We need 20 a year of this half of a split pulley housing, which closes the end of a belt-driven guide. Its datum is the pulley's axis in the split plane. The profile begins 30 mm along x, or 2 mm further where the belt is tensioned; it is 40 mm wide, and its side slot for M5 nuts lies 9 mm below the axis. The housing may rest on the bench, 23 mm below the axis.

Inside turns a pulley 24 mm wide over its hubs, with 36 mm flanges 19 mm over their outer faces, on an 8 mm shaft in two 608 bearings (22 x 7 mm), one in each half. A 15 mm belt leaves toward the profile in two runs, their tooth tips 13.2 mm and backs 16.8 mm from the axis. The belt loads the shaft with 200 N. Some halves also carry a motor mount: its spigot is 17.95 mm across and 3 mm long, and its M4 bolts stand at (-20.5, ±15.5) and (24.5, 0).

Splitting the housing lets the pulley go in complete on its shaft. The two halves must then put their bearings in line, so two 3 mm dowels, tight in this half, locate them before three M4 bolts close the block.

I mill it from 6061 and bore the bearing seat to 21.98 mm for a light press fit. Each bearing carries about 100 N. Behind it an 18 mm eye passes the shaft and takes the mount's spigot.

The pulley pocket has a 19.5 mm radius, 1.5 mm outside the flanges. Toward the profile it splits round a 24 mm high island, which leaves both belt runs free and gives the front bolt solid metal.

A tongue 26 mm long and 4.9 mm thick reaches along the profile's flank to two M5 screws. It stands 0.1 mm off with a 0.5 mm lead-in, so the block slides on and the screws draw it home.

CAD program (CadQuery, mm):

```python
"""End block A. Half a pulley housing, on this side of y = 0; its tongue is screwed to the profile's slot."""

import cadquery as cq

CLEAR = {2: 2.4, 3: 3.4, 4: 4.5, 5: 5.5, 10: 11}
RAIL_W = 40
SLOT_Z = 14
PULLEY_W = 24
AXIS_Z = 23
AXIS_X = 30
BEARING_W = 7
BEARING_SEAT = 21.98
BLOCK_W, BLOCK_BACK, BLOCK_CORNER = 25, 28, 5
POCKET_R, POCKET_DEPTH, ISLAND_H, EYE_D = 19.5, 11, 24, 18
SEAT_DEPTH = PULLEY_W / 2 + BEARING_W + 0.1
TONGUE_L, TONGUE_H, TONGUE_R = 26, 20, 5.5
TONGUE_Y, TONGUE_LEAD = RAIL_W / 2 + 0.1, 0.5  # the tongues slide over the profile until their screws draw them in
TONGUE_HOLES = (AXIS_X + 7, AXIS_X + 19)
BLOCK_BOLTS = [(-20.5, 15.5), (-20.5, -15.5), (24.5, 0)]
BLOCK_DOWELS = [(-24, 0), (25.5, 7.5)]
DOWEL_D = 3
DOWEL_DEPTH = 7
DOWEL_HOLE = 2.99  # tight in this half, a slip fit in the other


def hole(points, d, depth):
    """Plain holes from these points."""
    return cq.Workplane("XZ").pushPoints(points).circle(d / 2).extrude(-depth)


def block_outline():
    back, tip, top = BLOCK_CORNER - BLOCK_BACK, AXIS_X + TONGUE_L, TONGUE_H - AXIS_Z
    return (
        cq.Workplane("XZ")
        .moveTo(tip, -AXIS_Z)
        .lineTo(tip, top)
        .lineTo(AXIS_X + TONGUE_R, top)
        .tangentArcPoint((AXIS_X, top + TONGUE_R), relative=False)
        .lineTo(AXIS_X, AXIS_Z)
        .lineTo(back, AXIS_Z)
        .lineTo(-BLOCK_BACK, AXIS_Z - BLOCK_CORNER)
        .lineTo(-BLOCK_BACK, BLOCK_CORNER - AXIS_Z)
        .lineTo(back, -AXIS_Z)
        .close()
    )


def block_pocket(reach=AXIS_X):
    """Room for the pulley, and a way out for each run of the belt."""
    island = (
        cq.Workplane("XZ")
        .center((POCKET_R + reach + 4) / 2, 0)
        .rect(reach + 4 - POCKET_R, ISLAND_H)
        .extrude(-POCKET_DEPTH)
        .edges("|Y")
        .fillet(2)
    )
    way_out = cq.Workplane("XZ").center(reach / 2, 0).rect(reach, 2 * POCKET_R).extrude(-POCKET_DEPTH)
    return cq.Workplane("XZ").circle(POCKET_R).extrude(-POCKET_DEPTH).union(way_out).cut(island)


def bearing_bore():
    """The bearing's seat with a chamfer at its mouth, and the eye behind it."""
    r = BEARING_SEAT / 2
    return (
        cq.Workplane("XY")
        .polyline([
            (0, POCKET_DEPTH),
            (r + 0.5, POCKET_DEPTH),
            (r, POCKET_DEPTH + 0.5),
            (r, SEAT_DEPTH),
            (EYE_D / 2, SEAT_DEPTH),
            (EYE_D / 2, BLOCK_W),
            (0, BLOCK_W),
        ])
        .close()
        .revolve(360, (0, 0), (0, 1))
    )


def dowel_hole():
    """A dowel's hole with a chamfer at its mouth, and a narrower end."""
    r, end_r = DOWEL_HOLE / 2, (DOWEL_D - 0.2) / 2
    return (
        cq.Workplane("XY")
        .polyline([
            (0, 0),
            (r + 0.3, 0),
            (r, 0.3),
            (r, DOWEL_DEPTH),
            (end_r, DOWEL_DEPTH),
            (end_r, DOWEL_DEPTH + 1),
            (0, DOWEL_DEPTH + 1),
        ])
        .close()
        .revolve(360, (0, 0), (0, 1))
    )


rail_space = (
    cq.Workplane("XY")
    .box(TONGUE_L, TONGUE_Y, 2 * AXIS_Z, centered=(False, False, True))
    .translate((AXIS_X, 0, 0))
)

block = block_outline().extrude(-BLOCK_W).cut(rail_space)
block = block.faces(">X").edges("<Y").chamfer(TONGUE_LEAD)
block = block.cut(block_pocket()).cut(bearing_bore())
block = block.cut(hole(BLOCK_BOLTS, CLEAR[4], BLOCK_W))
for x, z in BLOCK_DOWELS:
    block = block.cut(dowel_hole().translate((x, 0, z)))
block = block.cut(hole([(x, SLOT_Z - AXIS_Z) for x in TONGUE_HOLES], CLEAR[5], BLOCK_W))

result = block
```
